This rod links the lever of a grease pump to its piston. The datum is the axis of the lever's 5.72 mm pin, which passes through the rod between lever walls 11.5 mm apart. The piston seats 403 mm below and has an M14x1.5 thread that takes 14 mm of rod; an 11 mm valve ball stops against the rod's end, and its 6.3 mm spring needs 12 mm of room inside. The rod runs in a bush with a 12.1 mm bore, 36 mm long, then through a 12 mm O-ring and a scraper that ends 10.5 mm above the bush. The pin moves between 67.5 and 97.8 mm above the bush's lower face, and the rod must stop against that face at the top. It pulls 4.35 kN, with up to 1.2 kN sideways at the lowest position. Make 2,000 a year, for dusty sites.

Bending decides the material. At the lowest position the pin is 31.5 mm above the bush, so 1.2 kN puts about 220 MPa into a 12 mm stem, and the pull adds 38. Tempered 42CrMo4 carries that with a margin. The stem is turned on a centre, ground and hard chromed for the seal.

Below the stem the rod thickens to 16 mm. The step lies 97.8 mm under the pin and meets the bush as the upper stop; the lower shoulder seats the piston.

Two flats leave 10 mm at the eye, to fit between the lever's walls. Across the 5.8 mm hole 46 mm² remains, or 94 MPa. The flats end 17 mm below the pin, so they never reach the scraper.

A 7 mm pocket, 12 mm deep, holds the spring. Beside it the thread relief keeps 71 mm² of steel, at 61 MPa.

The model, in build123d:

```python
"""Rod, from its threaded end at z = 0 up to the eye; the datum, the pin's axis, runs along x at z = 417.
The pin's hole lies wholly in the flats, below the surface that passes the seal."""

from build123d import *

LEAD = 1  # lead-in of the thread
POCKET_D = 7
POCKET_L = 12
STEM_D, STEM_L = 12, 106.3
ROD_D, ROD_L, ROD_EYE, ROD_TIP, ROD_FLATS, ROD_FLAT_L, ROD_FLAT_R = 16, 425.5, 8.5, 8.5, 10, 22.5, 6
ROD_THREAD = 14
ROD_THREAD_L = 14
ROD_RELIEF_D = 11.8
COARSE_RELIEF = 3
PIN_HOLE = 5.8
SUB = Mode.SUBTRACT


def barrel(d, z0, z1, mode=Mode.ADD):
    with Locations((0, 0, (z0 + z1) / 2)):
        Cylinder(d / 2, z1 - z0, mode=mode)


def turned(*points, mode=Mode.ADD):
    """A revolved outline of (diameter, z) corners."""
    with BuildSketch(Plane.XZ) as outline:
        Polygon(*[(d / 2, z) for d, z in points], align=None)
    revolve(outline.sketch, Axis.Z, mode=mode)


def groove(d0, d1, z, width):
    turned((d0, z), (d1, z), (d1, z + width), (d0, z + width), mode=SUB)


def cross_hole(d, start, way, depth):
    with Locations(Plane(start, z_dir=way)):
        Cylinder(d / 2, depth, align=(Align.CENTER, Align.CENTER, Align.MIN), mode=SUB)


def rims(part, *places):
    """The round edges at these (diameter, z)."""
    return [e for e in part.edges().filter_by(GeomType.CIRCLE) for d, z in places if abs(e.radius - d / 2) + abs(e.arc_center.Z - z) < 1e-4]


with BuildPart() as rod:
    barrel(ROD_THREAD, 0, ROD_THREAD_L)
    barrel(ROD_D, ROD_THREAD_L, ROD_L - STEM_L)
    turned((0, ROD_THREAD_L), (STEM_D, ROD_THREAD_L), (STEM_D, ROD_L - ROD_EYE), (ROD_TIP, ROD_L), (0, ROD_L))
    chamfer(rims(rod, (ROD_THREAD, 0)), LEAD)
    groove(ROD_RELIEF_D, ROD_D, ROD_THREAD_L - COARSE_RELIEF, COARSE_RELIEF)
    barrel(POCKET_D, 0, POCKET_L, SUB)
    with BuildSketch(Plane.XZ), Locations((0, ROD_L)), GridLocations(ROD_FLATS + ROD_D, 0, 2, 1):
        RectangleRounded(ROD_D, 2 * (ROD_FLAT_L + ROD_FLAT_R), ROD_FLAT_R)
    extrude(amount=STEM_D, both=True, mode=SUB)
    cross_hole(PIN_HOLE, (-STEM_D, 0, ROD_L - ROD_EYE), (1, 0, 0), 2 * STEM_D)

result = rod.part
```
